A laboratory stirrer has a threaded socket for a stand rod. When no rod is fitted, a plug keeps spills and dirt out of the thread.

- The socket is M10, vertical and open upward, tapped 15 mm deep. Its thread crests lie at Ø8.5 and its roots at about Ø10.
- Its mouth is the flat top of a Ø15 boss. A surrounding cover has a Ø16 hole and ends 0.3 mm below that top.
- The plug goes straight in by hand, without turning.
- Gloved fingers must be able to pull it out with 5 to 15 N, again and again, without a tool.
- It must not fall out when the unit is carried or tipped.
- The boss can reach 75 °C. Water and 70% ethanol are wiped over it.
- One plug goes with each unit, 8,000 a year.

Pushing straight into a thread calls for something that gives way at the crests and still presses on the wall. Three thin ring ribs in soft TPE do that.

Each rib is Ø10.4, so it is squeezed at crest and root alike. It is 0.8 mm thick at the stem and 0.6 at the tip. The Ø6 stem leaves 1.25 mm to the crests, room for a rib to fold over. With an estimated 7 N of pressure on each rib and friction of 0.4, the pull is 3 × 7 × 0.4 = 8.4 N, still to be tested. At a pitch of 2 mm the ribs leave one after another, so the pull falls in steps.

The head is Ø15.5, just wider than the boss, and 3.2 mm high, which gives fingers an edge.

A Ø3 core keeps the stem's wall at 1.2 to 1.5 mm. The ribs are undercuts, so the injection mould needs two small jaws.

The model, in FreeCAD:

```python
"""Rod plug."""

import FreeCAD as App
import Part
from FreeCAD import Vector

PLUG_STEM_D, PLUG_STEM_L, PLUG_CORE_D = 6, 8, 3
PLUG_RIBS, PLUG_RIB_D, PLUG_RIB_ROOT, PLUG_RIB_TIP, PLUG_RIB_PITCH = 3, 10.4, 0.8, 0.6, 2


def turned(*points):
    outline = [Vector(r, 0, z) for r, z in points]
    face = Part.Face(Part.makePolygon(outline + outline[:1]))
    return face.revolve(Vector(0, 0, 0), Vector(0, 0, 1), 360)


stem, core, tip = PLUG_STEM_D / 2, PLUG_CORE_D / 2, PLUG_RIB_D / 2
plug = turned((0, 3.2), (7.6, 3.2), (7.75, 0), (stem, 0), (stem - 0.1, -PLUG_STEM_L), (core + 0.2, -PLUG_STEM_L), (core, 0.6), (0, 0.6))
plug = plug.makeFillet(0.6, [e for e in plug.Edges if e.CenterOfMass.z > 3.1])
rib = turned((stem - 0.1, 0), (tip, 0), (tip, -PLUG_RIB_TIP), (stem - 0.1, -PLUG_RIB_ROOT))
# ring ribs fold into the M10 socket and press on its wall
ribs = [rib.translated(Vector(0, 0, PLUG_RIB_TIP - (k + 1) * PLUG_RIB_PITCH)) for k in range(PLUG_RIBS)]
plug = plug.multiFuse(ribs).removeSplitter()

result = plug
Part.show(result)
```
